The blasting head of a climbing crawler swings on plain bushes in two upright plates, each 10 mm thick, whose inner faces must stand 214 mm apart. A tie close to the pivot has to hold that distance and keep the plates in line with each other, although the welded box between them may be distorted. Each plate has a reamed 12 mm hole for it, with an M6 screw and a 3 mm thick washer outside; when the crawler drives across a wall, the head's weight pushes along the tie with about 170 N. One is fitted per crawler, 100 a year.

Two jobs set the shape: shoulders give the distance, and pilots give the alignment. The bar is 16 mm across and 214 mm long between its shoulders. At each end a pilot of 11.98 mm enters the reamed 12 mm hole.

The pilots are 8 mm long in 10 mm plates. They stop 2 mm short of the outer face, so the washer clamps the plate against the shoulder and never bottoms on the tie.

Aluminium is enough. Round the M6 thread the pilot keeps about 84 mm², and 170 N there is 2 MPa. The tightened screw loads it far more: a stainless M6 of class 70 pulls with about 7 kN, which is up to 83 MPa there, and 6061-T6 yields at about 275 MPa. The threads are 17 mm deep, because aluminium needs a longer hold than steel.

The piece is turned from bar, and each end is finished close to the collet, where the long, thin bar can't whip. A 0.6 mm chamfer leads each pilot into its hole.

CAD program (CadQuery, mm):

```python
"""Tool tie."""

import cadquery as cq

PITCH = {3: 0.5, 4: 0.7, 5: 0.8, 6: 1, 8: 1.25, 12: 1.75}  # ISO coarse threads

TIE_D = 16
CHAMBER_X = 107
TOOL_TIE_PILOT = 12
TOOL_TIE_PILOT_L = 8
TOOL_TIE_END = CHAMBER_X + TOOL_TIE_PILOT_L
TAP_D = 6
TAP_DEPTH = 17
CORE_D = TAP_D - PITCH[TAP_D]
CORE_DEPTH = TAP_DEPTH + 3 * PITCH[TAP_D]  # a blind thread has three pitches of core hole under it

pilots = (
    cq.Workplane("XY")
    .circle((TOOL_TIE_PILOT - 0.02) / 2)
    .extrude(TOOL_TIE_END, both=True)
    .faces("<Z or >Z")
    .edges()
    .chamfer(0.6)
)

tie = (
    cq.Workplane("XY")
    .circle(TIE_D / 2)
    .extrude(CHAMBER_X, both=True)
    .faces("<Z or >Z")
    .edges()
    .chamfer(0.3)
    .union(pilots)
)

# the tie's two ends, at +z and -z
for end in (">Z", "<Z"):
    tie = tie.faces(end).workplane(origin=(0, 0, 0)).cboreHole(CORE_D, TAP_D, TAP_DEPTH, CORE_DEPTH)

result = tie
```
